- Job: holds up a robot's raised lift platform while someone works beneath it; otherwise it lies folded on the chassis ring. It is stood up by hand.
- Pivot: a fixed shoulder screw, 10 diameter and 10 long, 14 mm above the ring. The screw must not carry the load.
- With the lift at its top, the platform frame's underside is 458 mm above the ring. It then comes down slowly by 12 mm onto the prop.
- The frame ends in a forked ear, 7.9 thick, with a slot 16 wide. The slot's middle is 20 mm to one side of the pivot, on the side away from where the prop lies.
- Load: 2.4 kN downward, with an off-centre payload.
- It must stay standing without being held, and must not fold under load.
- Folded, it has 455 mm from the pivot to the bellows.
- Indoors, easy to see. 120 a year.

A prop that someone trusts should be simple, so this is one flat piece of 9.53 mm S355 plate, laser cut and coated yellow.

The shoulders stand 446 mm above the ring, 12 below the raised frame. A tenon 7 mm high rises between them; it still swings under the frame with just over 4 mm to spare, and once the frame is down it sits in the fork, so the prop can't be folded.

The head leans 20 mm past the pivot and the toe reaches 32 mm, so the prop rests on its toe side and stays up. The heel is rounded for swinging. The hole is 10.6 on a 10 mm shoulder: the sole takes the load and the screw only guides.

The shank is 18 mm wide. It buckles the thin way at about 13.5 kN, over five times the load. Near the foot the load passes 18 mm beside the shank's middle, which with compression makes just under 100 MPa. The head widens to 32, so 8 mm bears on each side of the slot.

CAD program (CadQuery, mm):

```python
"""Service prop. Drawn standing, with its origin on the pivot. It leans over its toe, so it stays up, and the load goes through its sole into the chassis ring."""

import cadquery as cq

PLATE_10 = 9.53
PROP_PIVOT_H = 14
PROP_H = 432
PROP_LEAN = 20
PROP_W = 18
PROP_TOE = 32
PROP_HEAD = 32
TENON_W = 10
TENON_H = 7
PROP_COLLAR, PROP_PLAY = 10, 0.6  # shoulder of a DIN 923 M8 x 10 screw, which only guides it


def mirrored(half):
    """A whole outline from its right half."""
    return [*half, *[(-p[0], *p[1:]) for p in reversed(half)]]


def plate(points, thickness):
    """A plate centred on the YZ plane; a third number rounds that corner."""
    body = cq.Workplane("YZ").polyline([p[:2] for p in points]).close().extrude(thickness / 2, both=True)
    for y, z, r in (p for p in points if len(p) > 2):
        body = body.edges(cq.selectors.NearestToPointSelector((0, y, z))).fillet(r)
    return body


w, head, tenon = PROP_W / 2, PROP_HEAD / 2, TENON_W / 2
sole, heel = -PROP_PIVOT_H, PROP_PIVOT_H - 1
half = [(w, PROP_H - 35), (head, PROP_H - 12), (head, PROP_H), (tenon, PROP_H), (tenon - 2, PROP_H + TENON_H, 2)]
foot = [(-w - 2, 30, 20), (-PROP_TOE, sole + 8, 4), (-PROP_TOE, sole), (heel, sole, heel), (heel, 8, 20), (w - 2, 40, 40)]
part = plate(foot + [(y - PROP_LEAN, *rest) for y, *rest in mirrored(half)], PLATE_10)
pivot = cq.Workplane("YZ").circle((PROP_COLLAR + PROP_PLAY) / 2).extrude(PLATE_10, both=True)

result = part.cut(pivot)
```
